Please design the holder that grips a welding torch below its bracket on the robot.

Datum: the torch's axis at the rear end of its grip length; y up to the bracket, z forward. The torch presents an insulating laminate sleeve, 37.96 mm across and 38 long, with a 52 mm flange behind it. The nut that holds the torch's neck is 48 mm across and starts 1 mm in front of the sleeve's grip length. A dowel of unhardened steel, 3 × 10, must stand out 5 mm rearward into that flange at (0, 22.5).

The bracket's underside is at y 36. It is 40 wide and 10 thick, and takes two M5 × 18 screws from above at x ±12, z 19. Two more such dowels stand up into it at x 0, z 6 and z 32.

If the torch is knocked, its neck gives way at 440 N. At the contact tip, 106 mm off the axis and 232 mm forward of the datum, that twists the torch with 47 N m. Torches are exchanged on site with a hex key. One per robot, 400 robots a year.

The shape is one outline, 38 mm long, so an extrusion comes to mind. But a year's need is only about 15 m of profile, too little for a die. I mill it from 6061 plate, then tumble and anodise it.

A 38 mm bore sits in a round body of 52 mm. A foot 40 mm wide rises to the bracket. Below, two ears are parted by a 3 mm slit and drawn together by two M5 screws, with heads sunk and threads blind in the other ear. The neck's nut does not pass the bore, so nut and neck come off first; when the two screws are slackened, the torch then slides out to the rear.

With 4 kN in each screw the sleeve sees 8,000 / (19 × 38) = 11 MPa, which laminate bears. Friction then holds 2π × 0.15 × 8,000 × 0.019 = 143 N m against 47, before what the ears lose in bending. The dowels are pressed into reamed holes 6 mm deep. The one in the flange only sets the position.

The two in the bracket must do more, and at the brief's 3 mm they would be too weak. A sideways knock at the tip, 213 mm forward of the foot's screws, turns the holder on the bracket with 440 × 0.213 = 94 N m. With 8 kN in each of these screws, friction takes 2 × 0.15 × 8,000 × 0.012 = 29 N m. The other 65 N m fall on two dowels 26 mm apart: 2.5 kN on each. In 3 mm dowels that is 350 MPa of shear, and unhardened pins shear at about 300. So these two are 5 × 10, which brings the shear down to 127 MPa. Their holes in the bracket must suit: I ask its designer to make them for 5 mm dowels instead of 3.

The model, in CadQuery:

```python
"""Torch clamp."""

import math
import cadquery as cq

PITCH = 0.8  # M5, as are all the screws here
SCREW = 5
CLEARANCE = 5.5
CAP_HEAD = 8.5  # ISO 4762: across
PIN = 3
FOOT_PIN = 5  # the dowels in the bracket, which take the shear of a sideways knock
PIN_HOLE = 6
BRACKET = 10
TORCH_OFF = 136
LEG_OFF = 100
BRACKET_WIDE = 40
CLAMP_LONG, CLAMP_BORE, CLAMP_EARS, CLAMP_SLIT = 38, 38, 32.5, 3
CLAMP_SCREWS = [(CLAMP_LONG / 2, y) for y in (-12, 12)]
PINCH_SCREWS = [(x, -25) for x in (10, 28)]
PINCH_GRIP = 11
CLAMP_PINS = [(x, 0) for x in (6, CLAMP_LONG - 6)]


def rods(plane, spots, profile):
    """A solid of revolution at each spot; the (radius, height) profile is closed along its axis."""
    points = [(0, profile[0][1]), *(p for p in profile if p[0]), (0, profile[-1][1])]
    rod = cq.Workplane("XZ").polyline(points).close().revolve(360, (0, 0, 0), (0, 1, 0)).val()
    return plane.pushPoints(spots).eachpoint(lambda place: rod.moved(place), True)


def tapped(plane, spots, grip, length):
    """Blind tapped holes for screws whose heads stand grip above the plane."""
    thread = math.ceil(length - grip + 1.5 * PITCH)
    drilled = thread + 2 * PITCH
    core = (SCREW - PITCH) / 2
    return rods(plane, spots, [
        (0, -drilled - 0.36 * core), (core, -drilled), (core, -thread), (SCREW / 2, -thread), (SCREW / 2, 0.5),
    ])


def cleared(plane, spots, grip, sunk):
    """Clearance holes for a screw pattern, with counterbores of that height."""
    r, head = CLEARANCE / 2, CAP_HEAD / 2 + 0.5
    return rods(plane, spots, [(r, 0), (r, grip), (head, grip), (head, grip + sunk)])


def dowelled(plane, spots, d=PIN):
    """Blind reamed holes for the torch's dowels."""
    r = d / 2
    return rods(plane, spots, [(0, -PIN_HOLE - 0.6 * r), (r, -PIN_HOLE), (r, 0)])


foot_face = cq.Workplane("ZX", origin=(0, TORCH_OFF - LEG_OFF, 0))
pinch_face = cq.Workplane("ZY", origin=(CLAMP_SLIT / 2, 0, 0))
end_face = cq.Workplane("YX")

foot = (
    cq.Workplane("XY")
    .box(BRACKET_WIDE, TORCH_OFF - LEG_OFF, CLAMP_LONG, centered=(True, False, False))
    .edges("|Z and >Y").fillet(2)
)
ears = (
    cq.Workplane("XY")
    .box(32, CLAMP_EARS, CLAMP_LONG, centered=(True, False, False))
    .translate((0, -CLAMP_EARS, 0))
    .edges("|Z and <Y").fillet(3)
)
slit = (
    cq.Workplane("XY")
    .box(CLAMP_SLIT, 40, CLAMP_LONG, centered=(True, False, False))
    .translate((0, -40, 0))
)

# the body, with fillets where the foot and the ears meet the barrel
clamp = (
    cq.Workplane("XY").circle(26).extrude(CLAMP_LONG)
    .union(foot)
    .union(ears)
    .edges("|Z")
    .filter(lambda e: abs(math.hypot(e.Center().x, e.Center().y) - 26) < 0.01 and abs(e.Center().x) < 25)
    .fillet(7.5)
)

# the bore, with a lead at its mouth
bore = CLAMP_BORE / 2
clamp = clamp.cut(rods(end_face, [(0, 0)], [
    (bore, -CLAMP_LONG), (bore, -0.5), (bore + 0.5, 0), (bore + 0.5, 0.5),
]))
clamp = clamp.cut(slit)

clamp = (
    clamp
    .cut(tapped(foot_face, CLAMP_SCREWS, BRACKET, 18))
    .cut(tapped(pinch_face, PINCH_SCREWS, PINCH_GRIP, 20))
    .cut(cleared(pinch_face, PINCH_SCREWS, PINCH_GRIP, sunk=8))
    .cut(dowelled(foot_face, CLAMP_PINS, d=FOOT_PIN))
    .cut(dowelled(end_face, [(22.5, 0)]))
)

result = clamp
```
